The crawler runs on four wheels through concrete, clay and plastic pipes, often wet and gritty. Design the tyre; we need 4,000 a year.

Measure from the wheel's middle plane. The rim's seat is 60 mm across and 31 mm wide, with a lip of 65 mm on the outer side only. A foam ring, 76 mm across and 20 mm wide, fills the tyre. The middle plane is 68 mm from the vehicle's centre, and the body's side is 24 mm inboard of it.

The wheel turns at 60 rpm and must give at least 0.2 m/s. The hull's underside is 25 mm below the axle and wants 12 mm or more above the floor. All of the tyre must stay inside a pipe of 200 mm bore, with a few millimetres to spare.

The vehicle weighs about 1.7 kg. A drop of 10 cm puts 90 N on each wheel, which the tyre should soften.

Speed and floor clearance ask for at least 74 mm of diameter, and the pipe limits the top end. At 82 mm the tyre gives 0.26 m/s and 16 mm under the hull. Its shoulder lies at most 93 mm from the pipe's centre with the axle at mid-height, so 7 mm remain.

Natural rubber grips well and is tough against grit. It is pressed in a segmented mould, whose parts draw straight out of the ring and slanted grooves, and stripped off its core.

The wall is only 2.7 mm, so that on a flat floor the foam inside carries the wheel and gives way in a drop. In the 200 mm pipe the wheel stands on its outer shoulder, about 16 mm from the middle plane, while the foam ends at 10 mm. There the side wall must do the softening, and a drop in such a pipe is still to be tried. The width of 33 mm leaves 7.5 mm to the body. Two beads meet the 60 mm seat at its edges, where they can be glued.

The tread is cut 1 mm deep, with slanted grooves between two ring grooves. Further grooves run over both shoulders, because in a round pipe the outer shoulder does the gripping.

The model, in FreeCAD:

```python
"""Tyre."""

import math

import FreeCAD as App
import Part
from FreeCAD import Vector

TYRE_D, TYRE_W, TYRE_WALL, TREAD_DEPTH, TREAD_BAND, TREAD_BLOCKS = 82, 33, 2.7, 1, 17, 28
RIM_D = 60
RIM_LIP_D = 65

ORIGIN, UP = Vector(0, 0, 0), Vector(0, 0, 1)


def outline(corners):
    """An upright face through (x, z) or (x, z, corner radius)."""
    points = [Vector(c[0], 0, c[1]) for c in corners]
    stops = []
    for i, corner in enumerate(corners):
        p = points[i]
        if len(corner) == 2:
            stops.append((p, None, p))
            continue
        radius = corner[2]
        u = (points[i - 1] - p).normalize()
        v = (points[(i + 1) % len(points)] - p).normalize()
        half = u.getAngle(v) / 2
        reach = radius / math.tan(half)
        middle = p + (u + v).normalize() * (radius / math.sin(half) - radius)
        stops.append((p + u * reach, middle, p + v * reach))
    edges = []
    for i, (start, middle, end) in enumerate(stops):
        if middle is not None:
            edges.append(Part.Arc(start, middle, end).toShape())
        edges.append(Part.LineSegment(end, stops[(i + 1) % len(stops)][0]).toShape())
    return Part.Face(Part.Wire(edges))


def turned(profile):
    """The profile (radius, height) or (radius, height, corner radius), turned about an upright axis."""
    return outline(profile).revolve(ORIGIN, UP, 360)


def tyre_body(inset=0, bead=RIM_D / 2):
    r, w = TYRE_D / 2 - inset, TYRE_W / 2 - inset
    half = [(bead, w - 1), (RIM_LIP_D / 2 + 0.2, w - 1), (r - 6.5 + inset, w, 4), (r - 0.9, w - 0.4, 4.2 - inset), (r, TREAD_BAND / 2 - 2, 30)]
    return turned([*half, *[(a, -b, *rest) for a, b, *rest in reversed(half)]])


def around(shapes, count):
    """Copies of the shapes, evenly spaced about the upright axis."""
    return [s.rotated(ORIGIN, UP, i * 360 / count) for i in range(count) for s in shapes]


def make_tyre():
    r, band, groove = TYRE_D / 2, TREAD_BAND / 2, 1.2
    floor = r - TREAD_DEPTH

    def bar(path):
        points = [Vector(floor, y + groove / 2, z) for y, z in path]
        points += [Vector(floor, y - groove / 2, z) for y, z in reversed(path)]
        face = Part.Face(Part.makePolygon(points + points[:1]))
        return face.extrude(Vector(r + 1 - floor, 0, 0))

    tyre = tyre_body().cut(tyre_body(TYRE_WALL, RIM_D / 2 - 1))
    tyre = tyre.cut([turned([(floor - 0.1, k * band - 0.6), (r + 1, k * band - 0.8), (r + 1, k * band + 0.8), (floor - 0.1, k * band + 0.6)]) for k in (-1, 1)])

    bars = [
        bar([(-1.6, -band), (-0.8, -2), (0.8, 1), (1.6, band)]),
        bar([(-1.2, -band + 2.2), (-1.2, -3), (1.2, 2), (1.2, band - 2.2)]).rotated(ORIGIN, UP, 180 / TREAD_BLOCKS),
    ]
    tyre = tyre.cut(around(bars, TREAD_BLOCKS))

    sipe = [(floor, band), (floor - 0.3, band + 3.6), (floor - 1.5, band + 6), (floor - 4, band + 8.2), (r + 1, band + 8.2), (r + 1, band)]
    sipes = []
    for k in (-1, 1):
        face = outline([(a, k * b) for a, b in sipe])
        face.translate(Vector(0, -groove / 2, 0))
        sipes.append(face.extrude(Vector(0, groove, 0)))
    return tyre.cut(around(sipes, 2 * TREAD_BLOCKS))


result = make_tyre()
Part.show(result)
```
